We need the sheet for the stator stack of a 42 mm two-phase hybrid stepper. The stack is 26 mm long and carries eight coils, each of 40 turns of 0.45 mm wire in a moulded liner about 1 mm thick. A 1 mm winding needle has to get into every slot.

Inside it runs a 50-tooth rotor of 21.85 mm diameter. Fits, run-out and shaft bending can close the gap between them by 0.047 mm, and torque falls quickly as the gap grows. Outside, the end bells hold the stack's corners in 50 mm registers, and four M3 screws pass through on a 31 mm square. The body may not exceed 42 mm square.

The field alternates at up to 250 Hz. The sheets must hold together as a stack before winding. 51 go in each motor, so about 1.02 million a year. A 52nd, the end sheet, has holes in place of pegs and is drawn separately.

At a million a year this is work for a progressive die, in 0.5 mm electrical steel, which suits 250 Hz.

The finished bore is 22 mm. That leaves 0.075 mm of air, or 0.028 mm after all errors, so the bore is finished in the stack. The sheet is punched at 21.95 mm, and the stack is honed to 22 mm and washed before winding. A sheet punched at 22 mm would have no stock for that: taking 0.025 mm a side off it would widen the gap to 0.1 mm. The grooves are placed from the finished bore. The end sheet is honed with the rest, so its designer is asked for the same 21.95 mm bore. Each of the eight poles has six teeth at the rotor's 7.2° pitch. Round grooves of 0.86 mm part them and leave teeth 0.53 mm wide, about as narrow as 0.5 mm sheet can be punched.

The pole necks are 3.5 mm wide. Each side of the yoke carries half a pole's flux, so the 2.6 mm behind the slots is ample and the rest goes to copper. The slot mouths are 1.2 mm, for the 1 mm needle.

The corners lie on a 49.97 mm circle, 0.03 mm under the registers, and 3.2 mm holes clear the screws. Eight half-sheared pegs, 1.6 mm across and 0.25 mm high, lock each sheet into the next. They sit in the yoke near the corners, clear of the pole necks.

The model, in build123d:

```python
"""Stator lamination."""

from math import cos, radians, sin
from build123d import *

FRAME = 42
CORNER_D, CORNER_BLEND = 52.3, 2
HOLE_PITCH = 31  # NEMA 17 face: four M3 on a 31 square round a pilot of 22 x 2
RUNNING_PLAY = 0.03
REGISTER_D = 50
TIE_HOLE_D = 3.2
SHEET = 0.5
STATOR_D = REGISTER_D - RUNNING_PLAY
BORE_D, HONING = 22, 0.025  # finished bore, and what honing the stack takes off each side
POLES, POLE_TEETH, POLE_W = 8, 6, 3.5
YOKE, SHOE, SLOT_MOUTH = 18.4, 12.1, 1.2  # slot bottom and back of the pole shoes, from the axis
GROOVE_D, GROOVE_SINK = 0.86, 0.05  # round groove between two teeth, which are as narrow as the sheet can be punched
INTERLOCK_D, INTERLOCK_H, INTERLOCK_GRIP = 1.6, 0.25, 0.02  # half-sheared pegs that hold the stacks
STATOR_LOCK = (18.4, 11.8)
HALF_POLE = 180 / POLES
ROTOR_TEETH = 50
UP = (Align.CENTER, Align.CENTER, Align.MIN)


def polar(radius, angle):
    return radius * cos(radians(angle)), radius * sin(radians(angle))


def corner_holes():
    return GridLocations(HOLE_PITCH, HOLE_PITCH, 2, 2)


def beside_corners(at):
    """A place and its seven mirror images."""
    return [(sx * x, sy * y) for x, y in (at, at[::-1]) for sx in (1, -1) for sy in (1, -1)]


def frame_outline(corner_d=CORNER_D, blend=CORNER_BLEND):
    """The 42 square with its corners on a circle."""
    with BuildSketch() as outline:
        Rectangle(FRAME, FRAME)
        Circle(corner_d / 2, mode=Mode.INTERSECT)
        if blend:
            fillet(outline.vertices(), blend)
    return outline.sketch


def slot_points(inset=0):
    """Corners of the winding slot that lies along +x, moved in from the iron by inset."""
    c, s = cos(radians(HALF_POLE)), sin(radians(HALF_POLE))
    bottom, side, shoe = YOKE - inset, POLE_W / 2 + inset, SHOE + inset
    outer = (bottom * c + side * s, bottom * s - side * c)
    inner = (shoe, (shoe * s - side) / c)
    return [(bottom / c, 0), outer, inner, (inner[0], -inner[1]), (outer[0], -outer[1])]


def stator_grooves():
    return [polar(BORE_D / 2 + GROOVE_SINK, pole * 2 * HALF_POLE + (k - (POLE_TEETH - 2) / 2) * 360 / ROTOR_TEETH) for pole in range(POLES) for k in range(POLE_TEETH - 1)]


STATOR_LOCKS = beside_corners(STATOR_LOCK)


def stator_outline():
    with BuildSketch() as outline:
        add(frame_outline(STATOR_D, 0))
        Circle(BORE_D / 2 - HONING, mode=Mode.SUBTRACT)
        with PolarLocations(0, POLES, HALF_POLE):
            Polygon(*slot_points(), align=None, mode=Mode.SUBTRACT)
            Rectangle(SHOE + 1, SLOT_MOUTH, align=(Align.MIN, Align.CENTER), mode=Mode.SUBTRACT)
        with Locations(*stator_grooves()):
            Circle(GROOVE_D / 2, mode=Mode.SUBTRACT)
        with corner_holes():
            Circle(TIE_HOLE_D / 2, mode=Mode.SUBTRACT)
    return outline.sketch


outline = stator_outline()
locks = STATOR_LOCKS
last = False

with BuildPart() as sheet:
    extrude(outline, amount=SHEET)
    with Locations(*locks):
        Cylinder((INTERLOCK_D - INTERLOCK_GRIP) / 2, SHEET if last else INTERLOCK_H, align=UP, mode=Mode.SUBTRACT)
        if not last:
            with Locations((0, 0, SHEET)):
                Cylinder(INTERLOCK_D / 2, INTERLOCK_H, align=UP)

result = sheet.part
```
